A robot's camera head turns on a fixed spindle, and this part holds that spindle on the mast and seals the joint. Heights are from the mast's top, a 124 mm square with R10 corners and M5 threads on a 106 mm square. A pocket in its middle, 72 mm across and 12 deep, leaves room for screw heads and the slip ring's flange under the part. The spindle has a 45.95 mm pilot, 4 long, under a flange 66 across and 6 thick, with M4 threads on a 56 mm circle. The slip ring is already in the spindle when this part goes on from below, so the part must pass over its 44 mm flange. The turning head has a boss 70 mm across that reaches down to 11 mm; the head's own underside is at 38 mm. A 70 x 80 x 7 lip seal runs on the boss. The pan drive twists with 5 N m, and hard stops rock the head with 4 N m. IP54, 100 a year.

Spindle and seal must share one axis, so I mill the part from a block of 6061 and cut pilot hole, neck bore and seal seat from the same side.

A flange 4 mm thick matches the mast's square. Its floor has a 46 mm hole, which centres the spindle and passes the slip ring. Four M4 screws from below take the pan torque: 5 N m at 28 mm is 45 N each.

The neck is 92 mm square and ends at 36 mm, 2 mm under the turning head. Its 74 mm bore clears the boss by 2 mm all round. The seal sits in an 80 mm seat at the very top, so that splashes stop there; the thinnest wall beside it is 6 mm. The flange has no seal of its own: metal on metal, splashes could creep in under it, and IP54 wouldn't be assured. So I bed its underside on the mast in a sealant that stays soft, as a closed bead just inside the M5 holes, because water can run down those too. Whoever takes the head off the mast cleans both faces and lays a new bead.

The neck's R6 corners and its 4 mm root fillet leave room for the M5 heads at the flange's corners. These screws go in under the head, which is tight but possible: 21 mm of screw in 34 mm of height. The flange's upper edge has a 3 mm chamfer.

The part in build123d (millimetres):

```python
"""Pan base. The mast's top, from which heights are given, lies at z = 917 (BASE_Z)."""

from math import cos, radians, sin
from build123d import *

CLEAR = {1.6: 1.8, 3: 3.4, 4: 4.5, 5: 5.5, 6: 6.6, 8: 9}
LEAD_IN = 0.5
CAP_Z = 896
CAP_W = 124
CAP_T = 21
CAP_R = 10
HEAD_BOLT = 53
BASE_Z, BASE_FLANGE_T, NECK_W, NECK_R, NECK_TOP, FLARE = CAP_Z + CAP_T, 4, 92, 6, 953, 4
NECK_BORE, PAN_SEAL, BASE_FLOOR = 74, (70, 80, 7), BASE_Z + 4
SPINDLE_PILOT = 46
SPINDLE_PCD = 56


def corners(x, y):
    return [(-x, -y), (x, -y), (x, y), (-x, y)]


def polar(r, angle):
    return r * cos(radians(angle)), r * sin(radians(angle))


def circle_of(d, count, start=0):
    return [polar(d / 2, start + 360 * k / count) for k in range(count)]


def turned(outline, mode=Mode.ADD):
    """A body of revolution about z from (diameter, z) corners."""
    with BuildSketch(Plane.XZ) as section:
        Polygon(*[(d / 2, z) for d, z in outline], align=None)
    revolve(section.sketch, Axis.Z, mode=mode)


def disc(d, z0, z1, at=((0, 0),), plane=Plane.XY, mode=Mode.ADD):
    with BuildSketch(plane.offset(z0)) as section:
        with Locations(*at):
            Circle(d / 2)
    extrude(section.sketch, z1 - z0, mode=mode)


def slab(w, h, z0, z1, r=0, at=((0, 0),), plane=Plane.XY, mode=Mode.ADD):
    with BuildSketch(plane.offset(z0)) as section:
        with Locations(*at):
            if r:
                RectangleRounded(w, h, r)
            else:
                Rectangle(w, h)
    extrude(section.sketch, z1 - z0, mode=mode)


def hole(d, z0, z1, at=((0, 0),), plane=Plane.XY):
    disc(d, z0, z1, at, plane, Mode.SUBTRACT)


def seat(d, mouth, floor):
    """A bore on z with a lead-in at its mouth."""
    step = LEAD_IN if floor > mouth else -LEAD_IN
    turned([(0, mouth), (d + 2 * LEAD_IN, mouth), (d, mouth + step), (d, floor), (0, floor)], Mode.SUBTRACT)


shoulder = BASE_Z + BASE_FLANGE_T
with BuildPart() as base:
    slab(CAP_W, CAP_W, BASE_Z, shoulder, CAP_R)  # bedded on the mast in a sealant that stays soft
    chamfer(base.edges().group_by(Axis.Z)[-1], BASE_FLANGE_T - 1)
    slab(NECK_W, NECK_W, shoulder, NECK_TOP, NECK_R)
    fillet(base.faces().filter_by(Plane.XY).sort_by(Axis.Z)[1].inner_wires()[0].edges(), FLARE)
    hole(SPINDLE_PILOT, BASE_Z, BASE_FLOOR)
    hole(NECK_BORE, BASE_FLOOR, NECK_TOP)
    seat(PAN_SEAL[1], NECK_TOP, NECK_TOP - PAN_SEAL[2])
    hole(CLEAR[4], BASE_Z, BASE_FLOOR, circle_of(SPINDLE_PCD, 4, 45))
    hole(CLEAR[5], BASE_Z, shoulder, corners(HEAD_BOLT, HEAD_BOLT))

result = base.part
```
